Round steel blanks, 92 to 100 mm across, are picked up between two facing forks on a robot gripper and must centre themselves. Please design the fork; we use 2,000 a year.

Put the origin midway between the two M3 threads in the jaw's flat outer face. They are 7 mm apart across the jaw, and the screws are 12 mm long and should enter 6 mm. The jaw is 13 mm wide and ends 6 mm above the origin; its face extends well below. The fork lies on that face, which looks away from the blank. The jaw faces travel between 84 and 100 mm apart.

The blank stays at least 10 mm from the origin, measured toward the tip, and we want at least 12 mm of its height gripped. A jaw presses with up to 107 N. The blanks are cold, but their edges are rough.

A flat pad would touch a round blank on one line and let it roll. Two prongs touch it on two, and with the facing fork that makes four, which centres it if it can slide along them. Plain edges would not let it. With 30 mm between them, a dry blank that lies to a side meets only two facing edges, whose slope of 15 / 47.7 = 0.31, or 0.34 at 92 mm, is too shallow against the friction of steel on aluminium, about 0.5, so it jams there.

So each prong carries a 10 mm steel roller that turns freely on a greased 3 mm pin, 20 mm from the middle. The slope is 20 / 51.2 = 0.39, or 0.43 at 92 mm, and still 0.28 for a 100 mm blank 5 mm to a side. Against it stands only the pin's friction, 0.15 × 3 / 10 = 0.05 at the roller's skin, so the blank rolls to the middle. It can also turn about its own axis, which does a round blank no harm.

The faces stand 88 mm apart on a 92 mm blank and 96.5 mm on a 100 mm one, which the jaws reach. Fully open, they leave a 100 mm blank 1.8 mm at each fork if it lies in the middle, and nothing if it lies 5 mm to a side, so the robot must bring the gripper closer than that.

The outline is flat, so it is laser cut from 6 mm plate of 6061-T6; 6 mm also leaves the 12 mm screws their 6 mm of grip. The fork is 60 mm wide with 13 mm prongs that end 28 mm above the screws. Each prong is notched for its roller, which is 15 mm long with a 3.1 mm bore and gives 13 mm of contact on a blank that starts 10 mm above the screws. The prongs end 5 mm past the rollers, so a blank that lies on a flat bench must be at least 17 mm tall to be gripped over 12 mm.

The prong's end holds the pin's far end and stays 1.1 mm clear of the blank. If it takes half of a jaw's force, the 4 mm of plate outside the roller bends at 54 × 18 / 24 = 40 MPa, far below the 240 MPa at which 6061-T6 yields. After cutting, the pin holes are drilled and reamed from the tips, 24.5 mm deep. The pins are hardened dowels of 3 × 24 mm, shut in by punch marks round the holes' mouths.

The blank pushes the fork away from the jaw. The plate reaches 5 mm below the screws and pries on that edge: 107 × 28.5 / 5 = 610 N with the push at the rollers' far ends, or 305 N a screw, which an M3 bears. Bending at the screw line is about 9 MPa. The lower corners are cut off by 9 mm.

The model, in build123d, of the fork without its two rollers and their pins:

```python
"""Gripper fork. The origin is the middle of its lower edge, in the jaw's face and 5 mm below the brief's origin; +Y points to the tip, +Z away from the jaw."""

import math
from dataclasses import dataclass
from build123d import *

PITCH = {2: 0.4, 2.5: 0.45, 3: 0.5, 4: 0.7, 5: 0.8, 6: 1, 8: 1, 10: 1, 20: 1.5}  # M8, M10 and M20 are the fine threads of panel parts
CLEAR = {2: 2.4, 2.5: 2.9, 3: 3.4, 4: 4.5, 5: 5.5, 6: 6.6, 10: 11}
FORK_W = 60
FORK_T = 6
FORK_H = 33
FORK_BAR = 13
FORK_PRONG = 13
FORK_CORNER = 9
FORK_PITCH = 7
ROLLER_X, ROLLER_D, ROLLER_L = 20, 10, 15  # the steel rollers that let a blank centre itself: from the middle, diameter, length
PIN_D, PIN_L = 3, 24  # the dowels that they turn on, greased


@dataclass
class Holes:
    """Like holes at spots on a face, running against its normal."""
    name: str
    face: Plane
    spots: list
    d: float  # of the hole, or of its thread
    depth: float
    tap: float = 0  # depth of the thread
    ream: bool = False
    flat: bool = False  # a counterbore
    sink: float = 0  # diameter of a countersink
    through: bool = False


def level(z, up=1):
    """A face square to Z that looks up or down."""
    return Plane((0, 0, z), x_dir=(1, 0, 0), z_dir=(0, 0, up))


def chamfered(corners):
    """An outline whose corners (x, y, c) are broken by c."""
    out = []
    for k, (x, y, *c) in enumerate(corners):
        for other in (corners[k - 1], corners[(k + 1) % len(corners)]) if c else ():
            reach = math.hypot(other[0] - x, other[1] - y)
            out.append((x + (other[0] - x) * c[0] / reach, y + (other[1] - y) * c[0] / reach))
        out += [] if c else [(x, y)]
    return out


def turned(outline, mode=Mode.ADD, on=Plane.XY):
    """Revolves an outline of (radius, height) about the normal of a face."""
    with BuildSketch(Plane(on.origin, x_dir=on.x_dir, z_dir=-on.y_dir)) as section:
        Polygon(*chamfered(outline), align=None)
    revolve(section.sketch, Axis(on.origin, on.z_dir), mode=mode)


def rounds(r, z0, z1, spots=((0, 0),), mode=Mode.ADD, on=Plane.XY, bore=0, taper=0):
    """Extrudes circles, or rings, from z0 to z1."""
    with BuildSketch(on.offset(z0)) as circles:
        with Locations(*spots):
            Circle(r)
            if bore:
                Circle(bore, mode=Mode.SUBTRACT)
    extrude(circles.sketch, z1 - z0, taper=taper, mode=mode)


def drill(patterns):
    for h in patterns:
        r = (h.d - PITCH[h.d]) / 2 if h.tap and not h.through else h.d / 2
        rounds(r, 0, -h.depth, h.spots, Mode.SUBTRACT, h.face)
        if h.tap and not h.through:
            rounds(h.d / 2, 0, -h.tap, h.spots, Mode.SUBTRACT, h.face)
        for spot in h.spots if h.sink else ():
            turned([(0, 0), (h.sink / 2, 0), (0, -h.sink / 2)], Mode.SUBTRACT, Plane(h.face.location * Pos(*spot)))


def clearance(name, face, spots, screw, depth, sink=0):
    return Holes(name, face, spots, CLEAR[screw], depth, sink=sink, through=True)


FORK_SCREWS = [(-FORK_PITCH / 2, 5), (FORK_PITCH / 2, 5)]
FORK_HOLES = clearance("screw holes", level(FORK_T), FORK_SCREWS, 3, FORK_T)
PIN_HOLES = Holes("roller pin holes", Plane((0, FORK_H, FORK_T / 2), x_dir=(1, 0, 0), z_dir=(0, 1, 0)), [(-ROLLER_X, 0), (ROLLER_X, 0)], PIN_D, PIN_L + 0.5, ream=True)  # from the tips; punch marks shut the pins in


def fork_plan():
    half, gap = FORK_W / 2, FORK_W / 2 - FORK_PRONG
    way, end = ROLLER_X + ROLLER_D / 2 + 1, FORK_BAR + ROLLER_L + 0.5  # the notch that a roller turns in
    side = [(half, 0, FORK_CORNER), (half, FORK_H, 1), (gap, FORK_H, 1), (gap, end, 0.5), (way, end, 0.5), (way, FORK_BAR, 0.5)]
    with BuildSketch() as plan:
        Polygon(*chamfered(side + [(-x, y, c) for x, y, c in side[::-1]]), align=None)
    return plan.sketch


with BuildPart() as fork:
    extrude(fork_plan(), FORK_T)
    drill([FORK_HOLES, PIN_HOLES])

result = fork.part
```
